A delivery drone lowers its cargo on 10.8 m of 1 mm braided line. This part stores the line.

- Load 56 N. The motor gives 1.3 N m at 320 rpm; its brake slips at 2.4 N m.
- The line leaves downward through an outlet in the drum's middle plane, 15.75 mm beside the axis.
- On one side the motor's 8 mm shaft, with a flat, reaches in to 27 mm from the middle plane. A wall stands at 40.
- On the other side a fixed 8 mm journal carries a ball bearing, 16 mm across and 5 wide, from 5 to 10 mm off the middle plane.
- If the line snags it must run off completely, yet the normal load must hold with 10 m out.
- A fixed hood of 25.4 mm inner radius covers both flanges. They must turn free in it, with a gap narrower than the line, so that slack line stays on.
- One per aircraft, 100 a year.

The barrel follows from the motor. With 12 mm radius and 14 mm between flanges, the line fills it to about 19.5 mm. The full drum then asks 56 N x 19.5 mm = 1.1 N m of the 1.3 available, and the mean radius of 15.75 mm lies over the outlet. Flanges of 25 mm radius stand 5.5 mm above the line and clear the hood by 0.4 mm, too little for the 1 mm line to slip through.

For run-off there is no knot. A 2 mm hole in one flange, just outside the barrel, takes the tucked end. It is laid across the barrel and the spare turns are wound over it; they pinch it until only a few are left.

It is turned from 6061. Barrel, flanges and bearing seat are cut in one chucking, so they run true together. A 22 mm hub reaches toward the motor and overlaps its shaft by 11 mm. An M4 set screw bears on the shaft's flat, with 7 mm of hub wall for its thread.

The model, in CadQuery:

```python
"""Drum."""

import cadquery as cq

RING_FIT = 0.01
DRUM_OUT = [(24.5, -10), (25, -9.5), (25, -7.5), (24.5, -7), (12, -7), (12, 7), (24.5, 7), (25, 7.5), (25, 9.5), (24.5, 10), (11, 10), (11, 37.5), (10.5, 38)]
DRUM_SEAT = (16 - RING_FIT) / 2
DRUM_IN = [(DRUM_SEAT + 0.4, -10), (DRUM_SEAT, -9.6), (DRUM_SEAT, -5), (7, -5), (7, 22), (4.02, 22), (4.02, 37.6), (4.4, 38)]
DRUM_SET = 32
LINE_TUCK = 14

drum = (
    cq.Workplane("XZ")
    .polyline(DRUM_OUT + DRUM_IN[::-1])
    .close()
    .revolve(360, (0, 0, 0), (0, 1, 0))
)
drum = drum.cut(cq.Workplane("XZ", origin=(0, 12, DRUM_SET)).circle(4 / 2).extrude(12))
drum = drum.cut(cq.Workplane("XY", origin=(0, LINE_TUCK, DRUM_OUT[0][1])).circle(2 / 2).extrude(3))  # the line's end is tucked in here without a knot and laid across the barrel: ten spare turns, wound back over it, pinch it, and it can still run off

result = drum
```
